- Four of these anchor a 26 kg aircraft's parachute tapes to its centre wing. Datum: the wing post's axis on the chord plane; x toward the spar, z up.
- It fills a 3 mm gap between a plywood rib and an aluminium post 28 mm wide. Two M4 screws pass through all three at x ±9.5, z 7.
- A shackle with a 5 mm pin and a 10 mm jaw must swing above the wing's skin, whose top is at z 37 or lower beside the eye and rises to z 42 under the shackle's bow, at x 26. The slot in the skin is 26 mm long.
- The opening shock puts up to 1.75 kN on one lug, at worst straight toward the spar.
- Stringers cross the rib: one below, at x 48, up to z 2; one above, at x 38, down to z 28; one at x −23, down to z 15. At two of the four places the spar's web starts at x 61.
- At one of the four places a 4 mm sensor lead passes through the rib at x 40, z 14, and must not chafe.
- Outdoors; the eye is to be inspected. 160 a year.

The pull acts at the eye, 46 mm above the chord plane, so the lug must take a moment of 1,750 N × 46 mm = 80 N m as well as the force. Two screws 19 mm apart are poor at that. The lug therefore has a long foot, which reaches 58 mm toward the spar and is bonded to the rib.

The neck is 16 mm wide and 3 mm thick. Some 18 mm below the eye it bends at 1,750 × 18 / 128 = 246 MPa. Aluminium 7075-T6 stands about twice that. The eye is drilled 5.2 mm and sits clear above the skin.

The foot steps up to z 4 beyond the lower stringer's near side and stops at z 25 under the upper one. A 14 mm hole gives the sensor lead 5 mm all round. All four lugs have it, so there is one pattern.

The blank is laser-cut, and the pin and screw holes are drilled in a jig. After drilling, the lug is anodised, 10 µm all over, and sealed. Bare metal and an inspected eye would not be enough: the neck is loaded most at z 28, some 4 to 9 mm below the skin's top, where rain comes in by the slot and a look at the eye does not reach. Glue holds poorly on a sealed film, so just before bonding the foot's face toward the rib is sanded back to bare metal, up to z 25 and no higher; the neck keeps its film. The post is glued on too, so the other face is sanded where the post covers it, 28 mm wide and up to z 12. The eye is still inspected for corrosion, as the shackle's pin can wear through the film there.

CAD program (CadQuery, mm):

```python
"""Bridle lug. Bonded to a centre rib along its foot, which takes the bridle's moment, and clamped by a wing post's screws; its eye stands above
the skin, where it can be inspected. Anodised 0.01 thick and sealed after drilling; sanded bare only where rib and post are glued on.
x from the post toward the spar, y up"""

import cadquery as cq

POST_X = (77, -173)
POST_SCREW_X, POST_SCREW_Z = (-9.5, 9.5), 7
LUG_T, LUG_HALF, LUG_EYE_Z, LUG_R = 3, 24, 46, 8  # the parachute's anchors, between the posts and the centre ribs
LUG_FOOT = [(42, -2), (47, 4), (58, 4), (58, 25), (14, 25)]  # toward the spar, between the stringers
PITOT_WAY = (37, 14)
LUG_WAY_D = 14

neck = [(LUG_R, 28), (LUG_R, LUG_EYE_Z)]
outline = [(-LUG_HALF, 9), (-LUG_HALF, -2), *LUG_FOOT, *neck, *[(-x, z) for x, z in neck[::-1]]]

result = (
    cq.Workplane("XY")
    .polyline(outline)
    .close()
    .extrude(LUG_T)
    .edges("|Z and (not >Y)")
    .fillet(4)
    .union(cq.Workplane("XY").center(0, LUG_EYE_Z).circle(LUG_R).extrude(LUG_T))
    .faces(">Z")
    .workplane(origin=(0, 0, 0))
    .pushPoints([(0, LUG_EYE_Z)])
    .hole(5.2)
    .pushPoints([(x, POST_SCREW_Z) for x in POST_SCREW_X])
    .hole(4.1)
    .pushPoints([(POST_X[0] - PITOT_WAY[0], PITOT_WAY[1])])
    .hole(LUG_WAY_D)
)
```
